- The visible facing on the lower front of a laboratory cabinet, partly under and partly behind the door. It also holds the door switch.
- Datum: lower left corner of the base's front wall; x to the right, z up.
- It covers the wall from x = 0 to a neighbouring plate that starts at 457, and up to z = 80.
- M4 fixing points in the wall: (14, 25), (294, 15), (439, 55).
- A lock strike is bolted over the plate with M4 screws at (280, 57) and (294, 57). M4 screws into a tab behind sit at (261, 70) and (324, 70).
- Door switch at (354, 57): body 16 mm, with snaps that grip 1 mm sheet. The wall behind is cut clear.
- Door cables pass a window 40 wide x 34 high, centred on (31, 53). A rubber grommet lines it through both plate and wall. One cable carries 230 V.
- The case's painted panels are earthed by their screws, on bare patches. The base is earthed.
- Wiped with 70 % ethanol.
- Yearly need: 2,000.

The base wall behind carries the load, so this plate only has to look good, locate the switch and let screws through. A flat blank does that: 456 x 80 mm, which leaves a 1 mm seam to the next plate.

The switch decides the thickness. Its snaps grip 1 mm, so the plate is 1 mm steel with a plain 16.2 mm hole. A 16 mm hole would leave the 16 mm body no play, and a powder coat of about 0.07 mm a face would narrow it to 15.86 mm and thicken the sheet to 1.14 mm. So the hole gives the body 0.1 mm a side, and masking dots, 22 mm in front and 18 mm behind, keep it and the metal round it free of powder. The switch's 20 mm rim and its snaps then grip bare 1 mm sheet. The 1 mm of steel left bare round the rim is behind the shut door, and gets clear two-part lacquer once the switch is in, as ethanol softens many one-part lacquers. All seven screw holes are 4.5 mm. That gives the M4 screws 0.25 mm of play a side, or about 0.18 mm once coated, to find the threads behind it, including those of the strike, which clamps the plate beneath it.

The cable window leaves 11 mm of metal at the left end and 10 mm above, enough to stay flat when punched. The blank is sheared, turret punched and powder coated to match the visible case, with no bends at all. A coat all over could leave the plate unearthed beside a mains cable. So a ring 10 mm across is masked on the front round the hole at (439, 55). There the screw's 8 mm head bears on bare metal only, and ties the plate to the earthed base. The 1 mm left bare round the head is behind the shut door too, and gets the same lacquer once the screw is tight.

The model, in FreeCAD:

```python
"""Kick plate.

The solid lies flat with its visible face up. Its origin is 309 mm to the right
of the brief's datum and 40 mm above it, on the plate's back face.
The places below are the cabinet's: x from its middle, z from the floor.
Those beyond the plate's right end belong to the next plate and cut nothing here.
"""

import FreeCAD as App
import Part
from FreeCAD import Vector

FRONT = App.Rotation(Vector(1, 0, 0), 90)
PAIR = (-1, 1)
T = 1
WIDTH = 620
SKIRT = 30
DECK_Z = 110
INSIDE = WIDTH - 2 * T
KICK_SEAM = 147
TAB_X = (-60, 27)
STRIKE_T = 3
LOCK_Z = 87
SWITCH_X, SAMPLE_X, SAMPLE_Z = 45, 235, 52
LOOM_Z = 83
PASS_X = 278
PASS_W = 40
PASS_H = 34


def before(spots, y):
    return [Vector(x, y, z) for x, z in spots]


KICK_AT = App.Placement(Vector(0, T, (SKIRT + DECK_Z) / 2), FRONT)
PASSES = before([(s * PASS_X, LOOM_Z) for s in PAIR], 0)
# The screw at (130, 85) earths the plate: mask a 10 mm ring round its hole, in front,
# and lacquer what is left bare once the screw is tight
KICK_SCREWS = before([(-295, 55), (-15, 45), (130, 85), (165, 85), (295, 55)], 0)
STRIKE_SCREWS = before([(-15, LOCK_Z), (-29, LOCK_Z)], -STRIKE_T)
TAB_SCREWS = before([(TAB_X[0] + 12, DECK_Z - 10), (TAB_X[1] - 12, DECK_Z - 10)], 0)


def on(at, places):
    """Places of the product, as the piece that stands at `at` has them."""
    return [at.inverse().multVec(p) for p in places]


def holes(at, places, d, reach=6):
    return [Part.makeCylinder(d / 2, 2 * reach, p - Vector(0, 0, reach))
            for p in on(at, places)]


def windows(at, places, w, h, reach=6):
    return [Part.makeBox(w, h, 2 * reach, p - Vector(w / 2, h / 2, reach))
            for p in on(at, places)]


x0 = -INSIDE / 2
x1 = KICK_SEAM

plate = Part.makeBox(x1 - x0, DECK_Z - SKIRT, T, Vector(x0, (SKIRT - DECK_Z) / 2, 0))
cuts = holes(KICK_AT, KICK_SCREWS + STRIKE_SCREWS + TAB_SCREWS, 4.5)
# Clears the switch's 16 mm body; mask 22 mm in front and 18 mm behind,
# and lacquer what is left bare in front once the switch is in
cuts += holes(KICK_AT, before([(SWITCH_X, LOCK_Z)], 0), 16.2)
cuts += windows(KICK_AT, PASSES, PASS_W, PASS_H)
cuts += holes(KICK_AT, before([(SAMPLE_X, SAMPLE_Z)], 0), 8.5)

result = plate.cut(cuts)
Part.show(result)
```
